A camera platform tilts by hand through 25 degrees between two upright side plates, and this part ties the rear of each side plate to the floating base below, at the tilt axis. Measure from the base's top and the side plate's inner face: the M4 pivot screw runs crosswise 7.5 mm up, and two M3 screws enter the base 3.5 mm inboard, 9 mm before and behind the axis. The side plate's lower edge is 2.1 mm above the base, whose own edge lies 2.3 mm outboard; 13.5 mm ahead of the axis the side plate steps down onto the base. The platform's lug, 9.2 mm wide with 4 mm corners that swing to 4.8 mm below the axis, turns on the same screw with its outer face 3 mm inboard, and the platform's underside passes 9.5 mm from the axis. At 2.4 g, with the camera tilted fully back, the part carries about 20 N. Yearly need: 1,000.

With only 3 mm between side plate and lug, the part becomes a thin upright on a flat foot. It is milled from 6061-T6 bar, and the pivot hole is reamed to 4.1 mm in a jig, because play there would let the camera rock.

The upright is exactly 3 mm thick, so the pivot screw clamps side plate, bracket and lug solid. It is 10 mm long and 12.5 mm high, which leaves almost 3 mm of metal beside and above the hole. Its corners stay 7.1 mm from the axis, clear of the platform. Twenty newtons on 4.1 x 3 mm is under 2 MPa, so the screws set the sizes, not the load.

The foot is 2 mm thick. It passes under the side plate with 0.1 mm to spare and under the turning lug with at least 0.7 mm. At 25 mm long it takes both M3 screws clear of the upright.

The model, in CadQuery:

```python
"""Pivot bracket. x = 0 is the cheek's inner face, z = 0 the top of the mount base."""

import cadquery as cq

M3_CLEAR = 3.4
BELLY, BOTTOM_T, GAP, PLATE_T = 62, 4, 35, 3
FLOOR = BELLY + BOTTOM_T
CEILING = FLOOR + GAP
DECK = CEILING + PLATE_T
BUSH_H = 6
BASE_Z = DECK + BUSH_H
BASE_TOP = BASE_Z + PLATE_T
CHEEK_X = 53.5
BASE_EDGE = 55.8
PIVOT_Z = 120.5
PIVOT_D = 4.1
BRACKET_L, BRACKET_IN, BRACKET_T, UPRIGHT_T, UPRIGHT_L, UPRIGHT_H, BRACKET_SCREW = 25, 44.5, 2, 3, 10, 12.5, (50, 9)

plate = (
    cq.Workplane("XY")
    .box(BASE_EDGE - BRACKET_IN, BRACKET_L, BRACKET_T, centered=(True, True, False))
    .edges("|Z")
    .fillet(2)
    .translate(((BRACKET_IN + BASE_EDGE) / 2 - CHEEK_X, 0, 0))
    .faces(">Z")
    .workplane(origin=(0, 0, 0))
    .pushPoints([(BRACKET_SCREW[0] - CHEEK_X, s * BRACKET_SCREW[1]) for s in (1, -1)])
    .hole(M3_CLEAR)
)

upright = (
    cq.Workplane("XY")
    .box(UPRIGHT_T, UPRIGHT_L, UPRIGHT_H, centered=(True, True, False))
    .edges("|Z")
    .fillet(0.5)
    .translate((-UPRIGHT_T / 2, 0, 0))
)

pivot = (
    cq.Workplane("YZ")
    .center(0, PIVOT_Z - BASE_TOP)
    .circle(PIVOT_D / 2)
    .extrude(2 * UPRIGHT_T, both=True)
)

result = plate.union(upright).cut(pivot)
```
